- Job: brace a pivot pedestal's wall against its foot plate, so that sideways pushes reach the floor.
- Measured from the machine's middle plane (y) and the floor (z): the wall's inner face is at y = 727; the foot plate's top is at z = 12 and its toe at y = 505.
- The brace stands upright, square to the wall, on the foot's centreline. It is welded to both.
- The worst push comes when the moving platform runs into its sideways buffers at full speed and its drive brakes at peak force as well: together they lift the toe with about 32.3 kN.
- A moving platform passes overhead: stay below z = 240 up to y = 640, and below z = 307 from there to the wall.
- 50 a year, painted, indoors.

This is a strut between toe and wall, so a triangular plate does it: 10 mm S235, laser-cut. It starts at y = 513, which leaves 8 mm of foot for the weld, and climbs to z = 303 at the wall, as high as the platform allows. A taller brace leaves less of the wall to bend above it.

The middle carries little, so a triangular window with 15 mm corners takes it out. The sloping strip that stays is 35 mm wide. The slope turns 32.3 kN into 40 kN along it, or 40,000 / 350 = 114 MPa, and over its free 215 mm the Euler load is near 130 kN, so it would yield before it buckled. Both tips are cut blunt, 15 mm high at the toe and 12 mm wide at the top, because a sharp point would burn away in the weld.

CAD program (build123d, mm):

```python
"""Pedestal gusset, drawn lying flat: x is the brief's y, y is its z, and z = 0 is the middle of the plate's thickness."""

from build123d import *

PLATE_T = 10
SOLE_T = 12  # every plate that is anchored to the floor
WALL_Y = (727, 735)
FOOT_TOE_Y = 505
GUSSET_TOP = 303


def outline(points, radius=0, mode=Mode.ADD):
    shape = Face(Wire.make_polygon(points))
    add(shape.fillet_2d(radius, shape.vertices()) if radius else shape, mode=mode)


toe, heel = FOOT_TOE_Y + 8, WALL_Y[0]
with BuildPart() as gusset:
    with BuildSketch():
        outline([(toe, SOLE_T), (heel, SOLE_T), (heel, GUSSET_TOP), (heel - 12, GUSSET_TOP), (toe, SOLE_T + 15)])
        outline([(toe + 62, SOLE_T + 40), (heel - 25, SOLE_T + 40), (heel - 25, GUSSET_TOP - 78)], 15, Mode.SUBTRACT)
    extrude(amount=PLATE_T / 2, both=True)

result = gusset.part
```
